A press ram strikes this part up to 400 times a minute, with up to 16 kN, and it passes the blow to a punch stem; turning it on the stem sets the tool's length in steps of 0.25 mm or finer. From the struck face downwards, the stem (M12 × 1.25 over its last 22 mm, with a 1 mm end chamfer, and behind the thread a 6 mm relief, then plain 12 mm) ends between 0.5 and 10 mm below, depending on the setting, and a spring 36 mm outside and 24 mm inside seats at 18 mm, pushes with up to 1.75 kN and must be kept centred, with 20 mm free inside the coil beyond its seat.

An M6 × 8 set screw with a 4 mm brass tip must lock it on the stem's thread at every setting without standing proud. The ram's oil mist has to pass through to the stem's bore, nothing may be wider than 37 mm, and the yearly need is 1,000.

Hexagon bar gives the spanner flats without milling, so the head is sawn from 32 mm bar in 42CrMo4, turned, cross-drilled and tapped, then hardened to 42 HRC and blackened. Its corners are turned to 36 mm, inside the limit. One flat of turn moves it 1.25 / 6 = 0.21 mm.

- **Lock screw:** it sits 5 mm above the spring's seat, 13 mm below the struck face. At the longest setting the full thread ends 11 mm below that face, exactly at the edge of the 4 mm tip, so the tip still bears wholly on thread. The screw's outer end lies 2 mm under the flat.
- **Spigot:** 23 mm across and 10 mm long, it centres the spring and lengthens the thread. At the longest setting about 17 mm stay engaged: 16,000 / (π × 10.6 × 17 / 2) ≈ 57 MPa in shear.
- **Struck face:** a 20° crown leaves a flat 22 mm across, which keeps the blow near the axis.
- **Bore:** threaded right through, so the mist passes.

CAD program (CadQuery, mm):

```python
"""Head, from the spring's seat at z = 0 up to the struck face at z = 18."""

from math import cos, radians, tan
import cadquery as cq

EDGE = 0.3
STEM_D = 12
SPIGOT_D, SPIGOT_L, SPIGOT_CHAMFER = 23, 10, 1  # to centre the spring
HEAD_AF, HEAD_T, HEAD_CORNER_D, HEAD_EDGE = 32, 18, 36, 0.5
CROWN_D, CROWN_ANGLE = 22, 20
CROWN_H = (HEAD_CORNER_D - CROWN_D) / 2 * tan(radians(CROWN_ANGLE))
SCREW_D = 6
SCREW_Z = 5  # low enough to meet the stem at the longest setting

corner = HEAD_CORNER_D / 2
hexagon = cq.Workplane("XY").polygon(6, HEAD_AF / cos(radians(30))).extrude(HEAD_T, both=True)
head = (
    cq.Workplane("XZ")
    .polyline([
        (0, -SPIGOT_L), (SPIGOT_D / 2 - SPIGOT_CHAMFER, -SPIGOT_L), (SPIGOT_D / 2, -SPIGOT_L + SPIGOT_CHAMFER),
        (SPIGOT_D / 2, 0), (corner - HEAD_EDGE, 0), (corner, HEAD_EDGE),
        (corner, HEAD_T - CROWN_H), (CROWN_D / 2, HEAD_T), (0, HEAD_T),
    ])
    .close()
    .revolve(360, (0, 0), (0, 1))
    .intersect(hexagon)
    .faces(">Z").workplane().hole(STEM_D)
)
head = head.faces("<Z or >Z").edges(cq.selectors.RadiusNthSelector(0)).chamfer(EDGE)
head = (
    head.copyWorkplane(cq.Workplane("ZX", origin=(0, HEAD_AF / 2, SCREW_Z)))  # tapped for the lock screw
    .cskHole(SCREW_D, SCREW_D + 2 * EDGE, 90, depth=HEAD_AF / 2)
)

result = head
```
